On top of a PTFE bellows' head, 112 mm across, rides a plate that carries the head's motion to two air valves. Taking the centre of its underside as datum, the head has a centring recess 20 mm across and 4 mm deep, and a shoulder screw with an M6 thread 11 mm long stands upright at the centre as guide; two springs, 22 mm outside and 38 to 88 N each, press down at x = ±24 mm on seats 6 mm up, the middle of the seat at x = -24 mm also pushes up the supply valve's rod, 4.9 mm across, against about 40 N, and a flanged sleeve, 15 mm across with an 18 mm flange underneath, is fixed at x = 24 mm and pulled up with 40 N. At the top of the stroke two walls of the valve case, 10 mm wide and 60 mm apart, from y = ±30 mm outward, stop its upper face, 8 mm up, against 5.5 kN spread over the head. Four M5 screws with 8.5 mm heads must pass at x = -30 and 24, y = ±22 mm during assembly; dry air, 400 a year.

The plate backs a soft head against 5.5 kN and moves every second, so it should be stiff and light: 6061-T6, turned, then drilled and milled. At 108 mm across it supports nearly the whole head.

It is 8 mm thick. When it lands on the walls it bends between them, and across the middle, less the holes and pockets, the stress is about 40 MPa.

A hub below, 19.7 mm across and 3.5 mm high, drops into the head's recess with 0.3 mm of play and needs no fastening in the PTFE. It also lengthens the M6 thread to 11.5 mm, enough for the whole screw.

Pockets 23 mm wide and 2 mm deep keep the springs in place. The sleeve's hole has a recess 18.5 mm wide and 2 mm deep underneath, so its flange takes the pull and stays flush. Four 10 mm holes pass the case screws and their key.

CAD program (OpenSCAD, mm):

```openscad
// Control plate.

$fn = 96;

CORNER = 1;
EDGE = 0.5;
PLAY = 0.3;
VALVE_X = 24;
CASE_SCREWS = [for (x = [-30, 24], y = [-22, 22]) [x, y]];  // uneven, so that the case fits one way only
DISC_D = 108;
DISC_T = 8;
POCKET_D = 23;
POCKET_DEPTH = 2;
ACCESS_D = 10;
HUB_D = 20;
HUB_H = 3.5;
PULL_D = 15;
PULL_SEAT = 18.5;
LIP = 2;
STEM_THREAD = 6;
VALVES = [[-VALVE_X, 0], [VALVE_X, 0]];  // supply, exhaust
eps = 0.01;

// A blind bore, down from z = 0.
module bore(d, depth) {
    translate([0, 0, -depth])
        cylinder(d = d, h = depth + eps);
}

// A hole through the disc and its hub.
module hole(d) {
    translate([0, 0, -HUB_H - eps])
        cylinder(d = d, h = HUB_H + DISC_T + 2 * eps);
}

// The disc and its hub, with their chamfers.
module blank() {
    disc_r = DISC_D / 2;
    hub_r = (HUB_D - PLAY) / 2;
    rotate_extrude($fn = 240)
        polygon([
            [0, -HUB_H],
            [hub_r - CORNER, -HUB_H],
            [hub_r, -HUB_H + CORNER],
            [hub_r, 0],
            [disc_r - EDGE, 0],
            [disc_r, EDGE],
            [disc_r, DISC_T - EDGE],
            [disc_r - EDGE, DISC_T],
            [0, DISC_T]
        ]);
}

module disc() {
    difference() {
        blank();
        hole(STEM_THREAD);  // M6
        for (p = VALVES)
            translate([p[0], p[1], DISC_T])
                bore(POCKET_D, POCKET_DEPTH);
        translate([VALVE_X, 0, 0]) {
            hole(PULL_D);
            rotate([180, 0, 0])
                bore(PULL_SEAT, LIP);
        }
        for (p = CASE_SCREWS)  // the case screws and their key pass here
            translate(p)
                hole(ACCESS_D);
    }
}

disc();
```
